In a teaching robot, each of three servo-driven joints has a plain bearing opposite the servo's output. We need that bearing: 900 a year, three in each robot.

- Around the bearing: an aluminium bracket leg 1.52 mm thick with an 8 mm hole.
- At its end: a steel pad on the servo, with an M3 thread on the axis, 3.5 mm deep. Its face (the datum) is 0.4 mm from the leg.
- An M3 x 6 hexagon screw with a 2 mm head and a dry locking patch holds the bearing to the pad. It must be fully tight while the joint turns freely.
- Room: the robot's base lies 8.8 mm from the datum, and a flat spanner has to reach the screw.
- Swing: up to 80 degrees, slow, dry.
- Radial load: 82 N when a pupil presses on the gripper.

Slow, dry swinging against aluminium suits acetal, and a small flanged bush is turned and drilled on the bar in one set-up.

The barrel is longer than what it passes through. Gap and leg take 0.4 + 1.52 = 1.92 mm, and the barrel is 2.3, so the screw clamps the bush against the pad and leaves the leg 0.38 mm of play under the flange. The acetal sets how tight the screw may be. An M3's usual 1.2 N m would press with about 1.2/(0.2 x 0.003) = 2000 N on the ring under the head, 4.6 across outside and 3.2 inside, or 8.6 mm²: that is 233 MPa, and acetal yields at about 65. So the screw is driven home with 0.2 N m over the drag of its patch, which gives 333 N and 39 MPa, and the patch keeps it from turning when the acetal settles. The barrel is 7.7 across in the 8 mm hole. At 82 N the pressure is 82/(7.7 x 1.52) = 7 MPa, which acetal bears easily at this speed.

The flange, 11 across, keeps the leg from slipping off. It is only 0.7 thick: with the screw's head the stack ends 5 mm from the pad, and 3.8 mm remains for the spanner. The bush is 3 mm long in all, so 3 mm of the screw reaches into the pad's thread. The bore is 3.2.

The part in FreeCAD (millimetres):

```python
"""Pivot bush."""

import FreeCAD as App
import Part
from FreeCAD import Vector

C_BORE = 8
BUSH_D, BUSH_L, BUSH_FLANGE_D, BUSH_FLANGE_T, BUSH_BORE = C_BORE - 0.3, 2.3, 11, 0.7, 3.2
EDGE_BREAK = 0.3
DOWN = Vector(0, 0, -1)

bush = Part.makeCylinder(BUSH_D / 2, BUSH_L, Vector(0, 0, 0), DOWN)
top_edges = [e for e in bush.Edges if abs(e.CenterOfMass.z) < 0.01]
bush = bush.makeChamfer(EDGE_BREAK, top_edges)
flange = Part.makeCylinder(BUSH_FLANGE_D / 2, BUSH_FLANGE_T, Vector(0, 0, -BUSH_L), DOWN)
bush = bush.fuse(flange).removeSplitter()
bore = Part.makeCylinder(BUSH_BORE / 2, BUSH_L + BUSH_FLANGE_T, Vector(0, 0, 0), DOWN)
bush = bush.cut(bore)

result = bush
Part.show(result)
```
